Design the lid of a fire robot's equipment tub. The water cannon, its pipe and the sensor mast all stand on it.

Datum: the cannon's upright axis; x to the rear, y to the right.

- Tub rim: opening x −250 to 886, y ±205. M8 lid screws at x −230 to 870 in steps of 220, y ±246; also (−263, ±105) and (899, ±105).
- Cover's inner faces: x −278 and 915, y ±263.
- M8 from above: cannon legs (±48, ±104), pipe saddles (815, ±68), mast (510 and 600, 59 and 205).
- M4: aerial brackets (692 and 858, ±168 and ±202); three plug boxes centred at (420, −105) and (730, ±112), with screws 69 and 36 either side in x and a 28 mm socket in the middle.
- M20 glands at (648, −150), (648, −184), (648, 184); 40 mm vent at (210, 130).

Recoil: 3.7 kN, 296 above the lid. Hose water on top, dry electronics below. 60 a year.

Cannon, pipe, mast, brackets and boxes are screwed down from above, because nobody can hold a nut inside a closed tub. So the plate itself must carry the threads. I take 8 mm S235: it gives an M8 one full diameter of thread. The tapped holes go right through, so their screws are set with sealant.

The plate measures 1,185 × 518 and stays 4 mm clear of the cover all round. Laser cutting makes the outline and all holes but the fourteen for M4 in one set-up. Those need 3.3 mm before tapping, which is too fine for a laser in 8 mm plate, so it only marks them and they are drilled. Tapping follows.

Recoil puts 3.7 × 0.296 = 1.1 kN m into the plate at the cannon's legs. If half goes each way, spread over the 410 mm opening, the bending stress is 548,000 / (410 × 8² / 6) = 125 MPa. That is within S235, but the spread is an assumption, so stress and stiffness need a test with the jet running.

The part in FreeCAD (millimetres):

```python
"""Lid. The cannon's axis stands at x = -270, so x here is the brief's x less 270; z = 0 is the underside."""

import FreeCAD as App
import Part
from FreeCAD import Vector

CLEAR = {3: 3.4, 4: 4.5, 5: 5.5, 6: 6.6, 8: 9, 10: 11, 12: 13.5, 16: 18}
SIDES = (-1, 1)  # left, right
LID_INSET = 4
LID_T = 8
LID_SCREWS = [(-500 + 220 * k, s * 246) for s in SIDES for k in range(6)] + [(x, s * 105) for x in (-533, 629) for s in SIDES]
SKIN_T = 2
NOSE_X = -550
TAIL_X = 647
HULL_HALF = 265
ANTENNA_Y = 185
BRACKET_X = (398, 612)
BRACKET_FOOT = 36
LEG_SCREW = (48, 104)
SADDLE_X = 545
SADDLE_SCREW = 68
MONITOR_X = -270
MAST_Y = 132
FOOT_SCREWS = [(x, s * 73) for x in (240, 330) for s in SIDES]
VENT_AT = (-60, 130)
VENT_D = 40
EAR = 14
JUNCTIONS = {"front": ((150, -105), 5), "tail": ((460, -112), 2), "mast": ((460, 112), 2)}  # each box's place, over its trunk's socket, and its pairs of M12 sockets
JUNCTION_W = 60
JUNCTION_H = 30
SOCKET_PITCH = (22, 26)
TRUNK_D = 28
GLANDS = [(378, -150), (378, -184), (378, 184)]  # for the antennas' leads


def corners(width, height):
    return [(a * width / 2, b * height / 2) for a in SIDES for b in SIDES]


def oblong(x0, x1, y0, y1, radius, height):
    """A plate on z = 0, its upright edges rounded."""
    plate = Part.makeBox(x1 - x0, y1 - y0, height, Vector(x0, y0, 0))
    return plate.makeFillet(radius, [e for e in plate.Edges if e.BoundBox.ZLength > height / 2])


def drill(piece, spots, d, depth):
    """Holes that go up into the piece from z = 0."""
    return piece.cut([Part.makeCylinder(d / 2, depth, Vector(x, y, 0)) for x, y in spots])


def deck(inset, height):
    return oblong(NOSE_X + SKIN_T + inset, TAIL_X - SKIN_T - inset, SKIN_T + inset - HULL_HALF, HULL_HALF - SKIN_T - inset, 4, height)


def ears(size, at):
    return [(at[0] + s * (size[0] + EAR) / 2, at[1]) for s in SIDES]


LEG_SCREWS = [(MONITOR_X + x, y) for x, y in corners(2 * LEG_SCREW[0], 2 * LEG_SCREW[1])]
SADDLE_SCREWS = [(SADDLE_X, s * SADDLE_SCREW) for s in SIDES]
LIFT_SCREWS = [(x, MAST_Y + y) for x, y in FOOT_SCREWS]
BRACKET_SCREWS = [(x, s * ANTENNA_Y + y) for s in SIDES for x in (BRACKET_X[0] + BRACKET_FOOT - 12, BRACKET_X[1] - BRACKET_FOOT + 12) for y in (-17, 17)]
BOX_SIZES = {name: (pairs * SOCKET_PITCH[0] + 14, JUNCTION_W, JUNCTION_H) for name, (_, pairs) in JUNCTIONS.items()}
BOX_SPOTS = [at for at, _ in JUNCTIONS.values()]
JUNCTION_SCREWS = [spot for at, size in zip(BOX_SPOTS, BOX_SIZES.values()) for spot in ears(size, at)]

lid = deck(LID_INSET, LID_T)
lid = drill(lid, LID_SCREWS, CLEAR[8], LID_T)
lid = drill(lid, LEG_SCREWS + SADDLE_SCREWS + LIFT_SCREWS, 8, LID_T)
lid = drill(lid, BRACKET_SCREWS + JUNCTION_SCREWS, 4, LID_T)
lid = drill(lid, GLANDS, 20, LID_T)  # M20 x 1.5 cable glands
lid = drill(lid, BOX_SPOTS, TRUNK_D + 0.5, LID_T)
lid = drill(lid, [VENT_AT], VENT_D + 0.5, LID_T)

result = lid
Part.show(result)
```
